- Air duct under the ceiling of a laboratory refrigerator's chamber. A fan draws chamber air up into it; the air crosses a cooling coil and goes down the back wall.
- Datum: middle of the ceiling's rear edge; x to the front.
- Ceiling pilot holes: x = 85, 345, 605, y = ±210. A bulkhead closes the chamber's front at x = 655.
- Coil: centre x = 103, 396 mm wide with its end plates, hanging 167 mm down.
- A drain pan, mouth 100 x 360 mm, is fixed below the coil at 35 mm before and behind its centre, y = ±187.5.
- Fan: 172 mm across, 51 mm deep, 0.85 kg, fixing holes 162 mm apart. Fingers must not reach it from below.
- It also carries a lamp 240 mm long (screws 226 mm apart, lead outlet 10 mm), an air probe (6.2 mm hole) and a thermostat (16 mm cap, rivets 32 mm apart), both in the intake air, and a push-in cable tie mount (6.2 mm hole).
- Stay within 233 mm of the ceiling.
- 2 to 8 °C, damp, wiped with 70% ethanol. Mains inside: earth it.
- 2,000 a year.

The bulkhead and the ceiling already close two sides, so a channel with a floor completes the duct.

- **Steel DC01, 0.91 mm, laser cut, folded and powder coated white.** The coat withstands damp and wiping. One earth point is masked.
- **Channel 400 mm wide, 170 mm deep.** It clears the coil's end plates by 1 mm a side, so little air slips past. It ends 37 mm short of the back wall, where the air turns down.
- **Sloping floor.** In front of the coil the floor rises at 15 degrees, which leans the fan's axis toward the coil. A floor folded up like this comes free of the side walls, so it has its own 18 mm flanges, riveted to them.
- **Guard cut in the sheet.** Arc slots 6 mm wide keep fingers out and leave about 8,500 mm² open, with no separate grille.
- **Opening under the coil, 94 x 354 mm**, 3 mm inside the pan's mouth all round, so drips fall into the pan.
- **Front edge** has a 12 mm lip and ends 2 mm from the bulkhead.

The part in CadQuery (millimetres):

```python
"""Fan housing. The datum, the middle of the ceiling's rear edge, lies at (-705, 0, 2005); x points to the front, z up."""

import math
import cadquery as cq

HALF = 381
TRIM = 0.91
WALL = 50
IN_TOP = 2005
COIL_X = -602
PAN = (100, 360, 33)
PAN_RIM = 15
HOUSING_Y, HOUSING_Z, HOUSING_BACK, HOUSING_KNEE, HOUSING_SLOPE = 200, 1835, -668, -480, 15
FAN_AT = 130
LAMP_AT = 380
PROBE_AT = (270, -70)
FAN_HOLES = 162
LAMP_L = 240
PILOT = 3.2
CLEAR = 4.8
RIVET_HOLE = 3.4
SIDES = (-1, 1)

SLOPE = cq.Location((HOUSING_KNEE, 0, HOUSING_Z), (0, -HOUSING_SLOPE, 0))
SLOPE_PLANE = cq.Plane(SLOPE)
HOUSING_SCREWS = [(x, s * (HOUSING_Y + 10)) for s in SIDES for x in (-620, -360, -100)]
PAN_SCREWS = [(COIL_X + x * 35, s * (PAN[1] / 2 + PAN_RIM / 2)) for s in SIDES for x in SIDES]
# on the slope
FAN_SCREWS = [(FAN_AT, s * FAN_HOLES / 2) for s in SIDES]
LAMP_SCREWS = [(LAMP_AT, s * (LAMP_L / 2 - 7)) for s in SIDES]
AIR_PROBE, LOW_LIMIT = PROBE_AT, (240, 110)  # in the air that the fan draws in
HOUSING_RIVETS = [(x, 11) for x in (110, 260, 410)]
LIMIT_RIVETS = [(LOW_LIMIT[0], LOW_LIMIT[1] + s * 16) for s in SIDES]
HOUSING_EARTH = (320, 160)
PUSH_MOUNT = (300, 0)


def pins(plane, points, d, reach=6):
    """Round cutters that reach to both sides of the plane."""
    return cq.Workplane(plane).pushPoints(points).circle(d / 2).extrude(reach, both=True)


def fold(plane, points, t, start, end):
    """Sheet t thick on the left of a bent line, from start to end along the plane's normal. Inner radius: t, 1 at least."""
    line, r = [cq.Vector(*p) for p in points], max(t, 1)
    left = [cq.Vector(0, 0, 1).cross(b - a).normalized() for a, b in zip(line, line[1:])]
    mitre = [left[0], *((m + n) * (1 / (1 + m.dot(n))) for m, n in zip(left, left[1:])), left[-1]]
    inward = [m.cross(n).z > 0 for m, n in zip(left, left[1:])]
    other = [p + m * t for p, m in zip(line, mitre)]

    corners = line + other[::-1]
    radii = [0, *(r + t * k for k in inward), 0, 0, *(r + t * (not k) for k in inward[::-1]), 0]
    section = cq.Workplane(plane).workplane(offset=start).moveTo(line[0].x, line[0].y)
    for i in range(1, len(corners)):
        corner, radius = corners[i], radii[i]
        if not radius:
            section = section.lineTo(corner.x, corner.y)
            continue
        back = (corners[i - 1] - corner).normalized()
        on = (corners[i + 1] - corner).normalized()
        reach = radius / math.tan(back.getAngle(on) / 2)
        a, b = corner + back * reach, corner + on * reach
        section = section.lineTo(a.x, a.y).tangentArcPoint((b.x, b.y), relative=False)
    return section.close().extrude(end - start)


def polar(r, angle):
    return r * math.cos(math.radians(angle)), r * math.sin(math.radians(angle))


rise = math.tan(math.radians(HOUSING_SLOPE))
nose, relief, inside = -WALL - 2, 1 + TRIM + 0.5, HOUSING_Y - TRIM - 0.1

section = [(-HOUSING_Y - 20, IN_TOP - TRIM), (-HOUSING_Y, IN_TOP - TRIM), (-HOUSING_Y, HOUSING_Z)]
housing = fold("YZ", section + [(-y, z) for y, z in section[::-1]], TRIM, HOUSING_BACK, nose)
housing = housing.cut(
    cq.Workplane("XZ")
    .polyline([
        (HOUSING_KNEE - 2, HOUSING_Z),
        (0, HOUSING_Z),
        (0, HOUSING_Z + relief - HOUSING_KNEE * rise),
        (HOUSING_KNEE - 2, HOUSING_Z + relief),
    ])
    .close()
    .extrude(HALF, both=True)
)
knee = [(HOUSING_KNEE - 10, HOUSING_Z), (HOUSING_KNEE, HOUSING_Z), (HOUSING_KNEE + 100, HOUSING_Z + 100 * rise)]
housing = housing.union(fold("XZ", knee, TRIM, relief - inside, inside - relief))

# the sloping tray, drawn flat; its flanges are riveted to the walls
rear, front = 85, (nose - HOUSING_KNEE) * math.hypot(1, rise)
side, low = 18, 12
tray = fold("YZ", [(-inside, side), (-inside, 0), (inside, 0), (inside, side)], TRIM, rear, front - relief)
tray = tray.union(fold("XZ", [(rear, 0), (front, 0), (front, low)], TRIM, relief - inside, inside - relief))
# the corners are relieved and lap shut
flange = cq.Workplane("XY").box(front - rear, TRIM, side - relief, centered=False)
for y in (-inside, inside - TRIM):
    tray = tray.union(flange.translate((rear, y, relief)))
tray = tray.union(
    cq.Workplane("XY")
    .box(TRIM, 2 * (inside - TRIM - 0.4), low - relief, centered=(False, True, False))
    .translate((front - TRIM, 0, relief))
)
housing = housing.union(cq.Workplane(obj=tray.val().moved(SLOPE)))

across = cq.Plane(SLOPE * cq.Location((0, 0, 0), (90, 0, 0)))
housing = housing.cut(pins(across, HOUSING_RIVETS, RIVET_HOLE, HOUSING_Y + 6))
housing = housing.cut(pins(SLOPE_PLANE, LIMIT_RIVETS, RIVET_HOLE))

# meltwater falls through
housing = housing.cut(
    cq.Workplane("XY")
    .box(PAN[0] - 6, PAN[1] - 6, 4)
    .edges("|Z")
    .fillet(8)
    .translate((COIL_X, 0, HOUSING_Z))
)

# the fan's inlet and guard
inlet = cq.Plane(SLOPE * cq.Location((FAN_AT, 0, 0)))
for r in range(33, 70, 9):
    slots = cq.Workplane(inlet)
    for turn in (0, 90, 180, 270):
        a, middle, b = turn + 8, turn + 45, turn + 82
        slots = (
            slots.moveTo(*polar(r - 3, a))
            .threePointArc(polar(r - 3, middle), polar(r - 3, b))
            .tangentArcPoint(polar(r + 3, b), relative=False)
            .threePointArc(polar(r + 3, middle), polar(r + 3, a))
            .tangentArcPoint(polar(r - 3, a), relative=False)
            .close()
        )
    housing = housing.cut(slots.extrude(2, both=True))

housing = housing.cut(pins(cq.Plane((0, 0, IN_TOP - TRIM)), HOUSING_SCREWS, CLEAR))
housing = housing.cut(pins(cq.Plane((0, 0, HOUSING_Z)), PAN_SCREWS, PILOT))
for points, d in (
    (FAN_SCREWS, CLEAR),
    (LAMP_SCREWS, PILOT),
    ([AIR_PROBE, PUSH_MOUNT], 6.2),
    ([LOW_LIMIT], 16.4),
    ([HOUSING_EARTH], 4.5),
    ([(LAMP_AT, 0)], 10.2),
):
    housing = housing.cut(pins(SLOPE_PLANE, points, d))

result = housing
```
